When a robot joint drives its motor backwards, the oval plug in its strain wave gear is pushed toward the circlip on the input hub. A part between the two has to take the rubbing.

- Hub: 15 mm across, with a DIN 471 circlip for that size.
- Plug: steel, with a flat front face. Its bore is 15.6 mm, opening to 16.2 at the edge.
- The gap between plug and circlip is 0.85 mm, and at least 0.2 of it must stay free.
- The plug may run 0.3 mm off the hub's axis, so it slides in a small circle once a turn, at up to 8,500 r/min.
- Push: allow 125 N.
- Diameter up to 25 mm; greased.
- 10,000 a year.

Without it, the circlip's narrow band would rub on the edge of the plug's bore. A flat ring of phosphor bronze runs well on steel in grease, and at this volume it is pierced and blanked from strip in one stroke, then tumbled.

The bore is 15.2 mm, so the washer stays centred on the hub and the plug slides under it. The outside is 20.4 mm. On the plug it bears from 16.2 to 20.4, which is 121 mm², so 125 N makes about 1 MPa. A thickness of 0.6 mm leaves 0.25 of the gap free.

The part in CadQuery (millimetres):

```python
"""Thrust washer."""

import cadquery as cq

WASHER_D = 20.4
WASHER_BORE = 15.2
WASHER_T = 0.6

result = (
    cq.Workplane("XY")
    .circle(WASHER_D / 2)
    .circle(WASHER_BORE / 2)
    .extrude(-WASHER_T)
)
```
